Design the sliding pin of a hand lock that holds a 400 kg pane in steps of 45 degrees. Heights are from the sleeve's nose, positive towards the hand.

The sleeve's bore is 16.1 mm up to 58. There a ceiling with a 10.3 mm hole begins, and it ends at 64, where a ball knob with an M8 insert, 14.5 deep, rests on it. A spring, 15.2 outside and 12.8 inside, pushes from the ceiling; it needs 28 mm of length when locked. Below the nose, after a 1 mm gap, turns a 10 mm plate with 16.5 mm holes.

Pulled, the pin must clear the plate and then stop by itself. A pane gripped 100 mm off centre loads it sideways with up to 8.2 kN, at the smaller of the two locks' radii, 48. Sites are dusty and wet. 400 a year.

All diameters share one axis, so the pin is turned in one piece. The steel is 42CrMo4, hardened against wear from the plate's holes.

The body is 15.94 mm and reaches 10 mm below the nose, which puts 9 mm into the plate. In shear it carries 8,200/200 = 41 MPa. A 1 mm chamfer finds the hole.

At height 30 the body ends in the spring's seat, 28 mm below the ceiling. A 12 mm neck guides the spring from inside up to 47. Its shoulder meets the ceiling after 11 mm of pull, when the nose is 1 mm inside the sleeve and clear of the plate.

A 10 mm stem passes the ceiling. Above it come a relief groove and an M8 thread to 76 for the knob. With the knob off, pin and spring drop out downward. It is zinc plated and baked, since hardened steel can turn brittle in plating.

The model, in CadQuery:

```python
"""Index pin."""

import cadquery as cq

PIN_PLAY = 0.06
INDEX_PIN = 16
INDEX_STEM = 10
INDEX_REACH = 10
INDEX_TRAVEL = 11
INDEX_GUIDE = 30
INDEX_L = 64
INDEX_THREAD_L = 12
INDEX_RELIEF = 2.5
INDEX_SPRING_L = 28


def spin(*profile):
    """Revolves an outline of (r, z) about z."""
    return cq.Workplane("XZ").polyline(profile).close().revolve(360, (0, 0), (0, 1))


INDEX_CEILING = INDEX_GUIDE + INDEX_SPRING_L

r, s, shoulder, top = (INDEX_PIN - PIN_PLAY) / 2, INDEX_STEM / 2, INDEX_CEILING - INDEX_TRAVEL, INDEX_L + INDEX_THREAD_L
result = spin(
    (0, -INDEX_REACH), (r - 1, -INDEX_REACH), (r, 1 - INDEX_REACH), (r, INDEX_GUIDE), (s + 1, INDEX_GUIDE), (s + 1, shoulder), (s, shoulder), (s, INDEX_L),
    (3.1, INDEX_L), (3.1, INDEX_L + INDEX_RELIEF), (4, INDEX_L + INDEX_RELIEF), (4, top - 1), (3, top), (0, top))
```
